Subject: the strut between a rover's lift servo and its foot. Six per rover, 120 a year.

Datum is the servo's axis. The strut sits behind the disc of a 20 mm servo horn, on its 8.3 mm hub. The disc has four 2.2 mm holes on a 14 mm circle, in line with and square to the strut, for M2 screws from outside. The servo's own face is 3 mm behind the disc, and the strut turns past it. A bracket behind the strut has two M2 studs, 4 mm to each side and 13.5 mm below the axis.

The foot's axle, 4.05 mm across, is pressed in 88 mm below the axis. It carries rubber pads 14 mm in diameter, which alone should touch the ground.

The foot pushes up with 6.1 N while the strut stands 27° from plumb. If it catches, the same force can act sideways, square to the strut's flat. Keep it light.

Sideways force on a caught foot sets the thickness. The strut is a flat blank that tapers from 17 mm to 7 mm, with six holes to save mass. At the largest hole, 29 mm down, 5.2 mm of metal is left, and 6.1 N at the pads' underside, 65 mm away, gives 114 MPa in 2 mm sheet. In 1.2 mm it would be 318 MPa, above the yield of 6061-T6. 2 mm also leaves 1 mm to the servo's face.

The holes shrink from 8.5 to 3.5 mm with the taper, so about 2.5 mm stays on each side.

The blank is laser-cut. An 8.5 mm hole centres it on the horn's hub, and the four horn holes are tapped M2, because there is no room for nuts behind. The axle's hole is reamed to 4 mm for the press fit. Round it the end is 12 mm across, so the pads stand 1 mm proud.

CAD program (build123d, mm):

```python
"""Leg."""

from build123d import *

LEG = 88  # lift axis to the foot's axis
WIDE = {2: 2.4, 2.5: 3.2}  # clearance hole for each thread, where a bend's scatter comes in
HORN_D = 20
HORN_HUB = 8.3
HORN_CIRCLE = 14
LEG_T, LEG_ROOT, LEG_TIP, LEG_TIP_R = 2, 17, 7, 6
LEG_HOLES = [(29, 8.5), (40, 7.5), (50, 6.5), (59, 5.5), (67, 4.5), (74, 3.5)]  # from the axis, diameter
YOKE_STUDS = [(x, -13.5) for x in (-4, 4)]
AXLE_HOLE = 4


def outline(points):
    """A polygon that keeps its place and faces up, whichever way its points run."""
    area = sum(a[0] * b[1] - b[0] * a[1] for a, b in zip(points, [*points[1:], points[0]]))
    with BuildSketch() as sketch:
        Polygon(*(points if area > 0 else points[::-1]), align=None)
    return sketch.sketch


def both_sides(half):
    """Points on the +x side, and their mirror images."""
    return [*half, *[(-x, y) for x, y in reversed(half)]]


with BuildPart() as leg:
    with BuildSketch():
        add(outline(both_sides([(LEG_TIP / 2, -LEG), (LEG_ROOT / 2, 0)])))
        Circle(HORN_D / 2)
        Circle(HORN_HUB / 2 + 0.1, mode=Mode.SUBTRACT)  # pilot on the horn's hub
        with Locations((0, -LEG)):
            Circle(LEG_TIP_R)
            Circle(AXLE_HOLE / 2, mode=Mode.SUBTRACT)
        with PolarLocations(HORN_CIRCLE / 2, 4):
            Circle(2 / 2, mode=Mode.SUBTRACT)
        with Locations(*YOKE_STUDS):
            Circle(WIDE[2] / 2, mode=Mode.SUBTRACT)
        for down, d in LEG_HOLES:
            with Locations((0, -down)):
                Circle(d / 2, mode=Mode.SUBTRACT)
    extrude(amount=LEG_T)

result = leg.part
```
